The arm of a welding clamp turns on this pin, which stands across the two halves of the clamp's head. Positions are measured from the head's middle plane.
- Lever: 12 mm wide, centred, with a PTFE-lined bush of 14.03 mm bore; swings 105°.
- Head: a 14.02 mm seat in each half, from 6.06 to 16 mm.
- Beyond each seat is a 4.5 mm web with an 8.5 mm hole, then a round recess of 19 mm from 20.5 to 27 mm. Nothing may stand out beyond 27 mm.
- The pin must also keep the halves from spreading at this point.
- Load: 22 kN across the pin from the lever, held still; far less while it swings.
- Grease inside, weld spatter outside.
- Quantity: 1,200 a year.

Two jobs meet here: a bearing journal and a tie between the halves. The journal is 14 mm across and 32 mm long, so its shoulders meet both webs. An M8 stud of 11 mm at each end takes a low lock nut in the recess and clamps the web on the shoulder. The stud ends flush at 27 mm.

With 11 kN at each seat, 8 mm from where the lever bears, bending is 11,000 x 8 / 269 = 327 MPa. The bush sees 22,000 / (14 x 12) = 131 MPa, which a PTFE-lined bush takes at rest but only on a smooth, hard pin.

The pin is turned from 16MnCr5. Only the journal takes a hard case and is ground; the threads stay tough. The thread reliefs have 0.5 mm radii, so that the studs don't start cracks at the shoulders.

The part in CadQuery (millimetres):

```python
"""Pivot pin."""

import math
import cadquery as cq

EDGE = 0.5
PIVOT_D, PIVOT_L, PIVOT_THREAD, PIVOT_STUD = 14, 32, 8, 11
RELIEF_R = 0.5
PITCH = {2.5: 0.45, 4: 0.7, 5: 0.8, 6: 1, 8: 1.25, 10: 1.5}


def turned(*profile):
    """A solid of revolution about Z from (radius, z) corners."""
    return cq.Workplane("XZ").polyline(profile).close().revolve(360, (0, 0, 0), (0, 1, 0))


def stud(d, start, length, pitch):
    """The corners of a threaded end with its relief, from a shoulder at z = start."""
    r, root, relief = d / 2, d / 2 - 0.7 * pitch, relief_width(pitch)
    return [
        (root, start),
        (root, start + relief),
        (r, start + relief),
        (r, start + length - 0.7 * pitch),
        (root, start + length),
        (0, start + length),
    ]


def relief_width(pitch):
    return math.ceil(3 * pitch) / 2


half, r = PIVOT_L / 2, PIVOT_D / 2
result = (
    turned(
        (0, 0),
        (r, 0),
        (r, half - EDGE),
        (r - EDGE, half),
        *stud(PIVOT_THREAD, half, PIVOT_STUD, PITCH[PIVOT_THREAD]),
    )
    .edges("%CIRCLE")
    .filter(lambda e: e.radius() < PIVOT_THREAD / 2 - EDGE and e.Center().z < half + PIVOT_STUD / 2)
    .fillet(RELIEF_R)
    .mirror("XY", union=True)
)
```
